An indoor cart's computer and two motor controllers, 2.9 kg together, need a common carrier that spreads their heat and slides out for service through an opening 340 mm wide. The computer is 190 × 120 mm with M4 screws on 176 × 100 mm; each controller is 160 × 104 mm with M4 screws on 146 × 80 mm. The carrier rides on two runners at ±130 mm from centre, whose hooks reach 8.5 mm over its inner edge and 5.06 mm above the runners; there is 191.7 mm of length between hooks and opening, and two M5 posts stand at ±156 mm, 12.2 mm short of the opening's end of that space. The compartment is sealed and has no fan; 400 carriers a year.

With no fan, the carrier itself must spread the heat, so I choose aluminium and leave it bare. A flat 4.76 mm plate fits under the runners' hooks with 0.3 mm to spare and gives M4 × 8 screws, which pass through the units' 4 mm feet, 5.7 turns of thread. Each unit then screws straight down with no nuts beneath, which would strike the opening's sill, 1.76 mm below the plate, on the way out.

The plate is 190 × 336 mm, 2 mm clear a side in the opening. The computer sits in the middle with a controller on either side, 2 mm apart, and together they fill the width.

The controllers stand 5 mm toward the inner end. That frees the outer corners for the two fixing screws, which are all that a fitter must undo once the leads are unplugged, since the hooks hold the other end. The controllers still clear the hooks by 1.5 mm. Laser cutting makes the outline and all holes. The units' twelve holes are drawn at the thread's 4 mm, but are cut at 3.3 mm; tapping these twelve for M4, and breaking the edges by 0.4 mm for the fitter's hands, complete the part.

CAD program (CadQuery, mm):

```python
"""Front tray. The origin is the middle of the plate's underside, and +x points to the opening; UNITS gives places in the cart, where the tray's middle is at x = TRAY_X."""

import cadquery as cq

RIB_T = 4.76
CLEAR = {3: 3.4, 4: 4.5, 5: 5.5, 6: 6.6, 8: 9, 16: 17}  # ISO 273 clearance holes
FLOOR_Z = 37
FLOOR_TOP = FLOOR_Z + RIB_T
TRAY_X, TRAY_L, TRAY_W, TRAY_POST = 447, 190, 336, 35
TRAY_Z = FLOOR_TOP + TRAY_POST + RIB_T
TRAY_SCREWS = [(84, 156), (84, -156)]
UNITS = {"Computer": ([(TRAY_X, 0, TRAY_Z)], 190, 120, 60, [(x, y) for x in (88, -88) for y in (50, -50)]),
         "Motor controller": ([(442, 114, TRAY_Z), (442, -114, TRAY_Z)], 160, 104, 34, [(x, y) for x in (73, -73) for y in (40, -40)]),
         "Safety controller": ([(-425, -112, TRAY_Z)], 120, 108, 92, [(53, 0), (-53, 0)]),
         "Router": ([(-425, 132, TRAY_Z)], 110, 64, 26, [(48, 0), (-48, 0)]),
         "Converter": ([(295, -168, FLOOR_TOP)], 82, 64, 36, [(34, 0), (-34, 0)]),
         "Fuse block": ([(285, -98, FLOOR_TOP)], 100, 58, 24, [(43, 0), (-43, 0)]),
         "Drive fuse block": ([(285, 98, FLOOR_TOP)], 100, 58, 24, [(43, 0), (-43, 0)]),
         "Brake chopper": ([(285, 168, FLOOR_TOP)], 110, 70, 40, [(48, 0), (-48, 0)]),
         "Speaker": ([(105, -128, FLOOR_TOP)], 70, 100, 36, [(0, 43), (0, -43)]),
         "Contactor": ([(195, y, FLOOR_TOP) for y in (156, 66, -66, -156)], 54, 82, 58, [(0, 34), (0, -34)]),
         "Minus bar": ([(252, 0, FLOOR_TOP)], 160, 20, 18, [(73, 0), (-73, 0)])}


def unit_screws(*names):
    return [(x + a, y + b, z) for name in names for x, y, z in UNITS[name][0] for a, b in UNITS[name][4]]


plate = (
    cq.Workplane("XY")
    .box(TRAY_L, TRAY_W, RIB_T, centered=(True, True, False))
    .edges("|Z")
    .fillet(6)
    .faces(">Z")
    .workplane()
    .pushPoints(TRAY_SCREWS)
    .hole(CLEAR[5])
    .faces(">Z")
    .workplane()
    .pushPoints([(x - TRAY_X, y) for x, y, z in unit_screws(*UNITS) if z == TRAY_Z and x > 0])
    .hole(4)
)

result = plate
```
